A laboratory bench pump has a welded steel housing that is open underneath. This part closes it and carries the controller board. Positions are from the opening's centre: x across, y to the rear, z up from the undersides of four welded tabs.

- Opening: 197 x 147 mm, its walls coated 0.08 mm thick.
- Tabs: M3 threads at x ±90, y ±58, which may stray 0.6 mm any way.
- Feet: rubber, 12 mm across, one under each thread, with an M3 screw up into the tab.
- Board: M3 screws at x -69 and -1, y -15 and 31; its underside at z 6.5.
- A sliding post comes down to z 1.7 at x 82, y -2.
- Load: 2.5 kg of pump plus 20 N by hand, 45 N. On an uneven bench two feet share it, 23 N each.
- Mass: at most 0.4 kg.
- Drips and wiping with 70% ethanol.
- 400 a year.

The part has to close the opening, hold the board and pass the feet's load to the tabs.

- **Flat plate.** It is laser cut from DC01 steel, 196 x 146 mm, and powder coated. No bend is needed, since each foot presses the plate straight against its tab. A raised bead under the post would have only 1.7 mm of room.
- **Thickness 1.5 mm.** 196 x 146 x 1.5 mm of steel weighs 0.34 kg. At 2 mm it would be 0.45 kg, over the limit.
- **Edge gap.** There is 0.5 mm on each side, of which the two coats leave 0.34 mm.
- **Foot holes 4.5 mm.** With the coat inside them, an M3 screw can still shift 0.67 mm any way, enough for the tabs' 0.6 mm. The 12 mm foot still covers the hole.
- **Board holes 4.2 mm.** These take pressed-in standoffs 8 mm long, counted from the plate's underside, which puts the board at 6.5 mm. They are pressed in before the plate is coated, with their threads plugged, since a coat inside the holes would leave only 4.04 mm. The board is then screwed down from above, and none of its screw heads lies below.

The model, in build123d:

```python
"""Base. The opening's centre lies at y -53 here, and the tabs' undersides at z 1.5; z 0 is the plate's underside."""

from build123d import *

WIDTH = 200
FRONT, REAR = -128, 22
SHEET = 1.5
INSIDE = WIDTH - 2 * SHEET
BASE_HOLE = 4.5  # room for the welded tabs to stray
FOOT_X, FOOT_PITCH = 90, 116
MIDDLE = (FRONT + REAR) / 2
FEET = [(x, MIDDLE + y) for x in (-FOOT_X, FOOT_X) for y in (-FOOT_PITCH / 2, FOOT_PITCH / 2)]
BASE_L, BASE_W, BASE_R = INSIDE - 1, REAR - FRONT - 2 * SHEET - 1, 3
CLINCH_HOLE = 4.2
BOARD_X = -35
BOARD_Y = -45
BOARD_HOLES = [(x, y) for x in (-34, 34) for y in (-23, 23)]

with BuildPart() as base:
    with BuildSketch():
        with Locations((0, MIDDLE)):
            RectangleRounded(BASE_L, BASE_W, BASE_R)
    extrude(amount=SHEET)
    with Locations(*FEET):
        Hole(BASE_HOLE / 2)
    with Locations(*[(BOARD_X + x, BOARD_Y + y) for x, y in BOARD_HOLES]):
        Hole(CLINCH_HOLE / 2)

result = base.part
```
